Each swinging arm of a spraying robot needs an end stop for its upward travel. The arm is 25 mm deep and turns about a level axis. A mounting plate, 6 mm thick with a 9 mm hole, has its underside 69 mm above that axis; the hole is 76 mm out along the arm.

The post hangs there and carries a bought rubber buffer, 30 mm across and 20 high, with an M8 stud 10 long. An M8 x 16 screw comes down through the plate. The arm works up to 4 degrees above level and must meet the buffer just beyond; metal would touch 2 degrees later. The motor at its peak of 15 N m pushes with about 200 N. Damp, dusty air; 72 a year.

The length is the only size that matters. At 4 degrees above level, the arm's top lies 12.5 / cos 4° + 91 x tan 4° = 18.9 mm above the axis under the buffer's outer edge. From the plate's 69 mm I take the 20 mm buffer and 19 mm for the arm, which leaves a 30 mm post.

It is turned from 24 mm 6061-T6 bar. That gives the plate a broad shoulder and backs most of the buffer's 30 mm base; 200 N is nothing for it.

Each end is tapped M8, 13 deep. Screw and stud both enter 10 mm, so they stay 10 mm apart. The two tapping drills meet in the middle, which does no harm. Both ends are alike, so the post can't be fitted the wrong way round.

CAD program (FreeCAD, mm):

```python
"""Buffer post."""

import FreeCAD as App
import Part
from FreeCAD import Vector

POST_D = 24
POST_H = 30
EDGE = 0.5  # lead-in chamfer
TAP_D = 8  # M8 from both ends
TAP_DEPTH = 13
DRILL_D = 6.8  # the two tap drills meet, so this runs right through

post = Part.makeCylinder(POST_D / 2, POST_H)
rims = [e for e in post.Edges if isinstance(e.Curve, Part.Circle)]
post = post.makeChamfer(EDGE, rims)

post = post.cut(Part.makeCylinder(DRILL_D / 2, POST_H))
for z in (0, POST_H - TAP_DEPTH):
    post = post.cut(Part.makeCylinder(TAP_D / 2, TAP_DEPTH, Vector(0, 0, z)))

result = post.removeSplitter()
Part.show(result)
```
